A robot arm stands on a plate tilted 20°, above a level foot plate, and two upright members carry it at the sides. Take as datum the line where the tilted plate's underside meets the foot's top face. From there the tilted plate runs back 569 mm, measured level, and the foot 634 mm. The tilted plate is 20 mm thick and 550 mm wide, the foot 15 mm thick. Two of the arm's four bolts come through 237 mm either side of the centre, the other two on the centre line, in front and behind. At its peak the arm tips sideways with 4,000 N m, which with its weight puts about 9 kN on one side. We need 100 members a year.

The member fills the gap between a level and a sloping plate, so a single upright plate with a 20° top edge does it. It is laser cut from 12 mm S235, welded along both edges and powder coated.

It starts 43 mm behind the datum, where the gap is already 15.6 mm. Running it to the datum would give a feather edge that burns away in welding. It ends at 561 mm with a height of 204 mm, 8 mm short of the tilted plate's rear edge, which leaves a ledge for the weld.

Strength doesn't set the thickness: 9,000 N / (519 × 12 mm) is 1.4 MPa. Set flush with the tilted plate's edges, it stands 26 mm outside the side bolts' axes, so the sideways tipping load crosses little of the top plate.

CAD program (build123d, mm):

```python
"""Wedge side, lying flat: x runs back, y up, z through its thickness. The brief's datum line is at x = 39, y = 215."""

from build123d import *

TILT = 20
BASE_Y = 324
BASE_Z = 340
FRAME_TOP = 200
WEDGE_FOOT_T = 15
WEDGE_TOP_T = 20
WEDGE_RIB_T = 12
WEDGE_FRONT = -310
WEDGE_BACK = 295


def outline(corners, plane=Plane.XY):
    """A face through corners (u, v) or (u, v, radius)."""
    with BuildSketch() as s:
        Polygon(*[c[:2] for c in corners], align=None)
        for c in corners:
            if len(c) > 2:
                fillet(s.vertices().sort_by_distance((*c[:2], 0))[0], c[2])
    face = s.face()
    return plane * (face if face.normal_at().Z > 0 else -face)


WEDGE = Pos(0, BASE_Y, BASE_Z) * Rot(TILT, 0, 0)
WEDGE_TOP = WEDGE * Pos(0, 0, -WEDGE_TOP_T)
WEDGE_FLOOR = FRAME_TOP + WEDGE_FOOT_T
RIB_FROM, RIB_TO = ((WEDGE_TOP * Pos(0, v, 0)).position for v in (WEDGE_FRONT + 45, WEDGE_BACK - 8))

with BuildPart() as p:
    extrude(outline([(RIB_FROM.Y, WEDGE_FLOOR), (RIB_TO.Y, WEDGE_FLOOR), (RIB_TO.Y, RIB_TO.Z), (RIB_FROM.Y, RIB_FROM.Z)]), WEDGE_RIB_T)

result = p.part
```
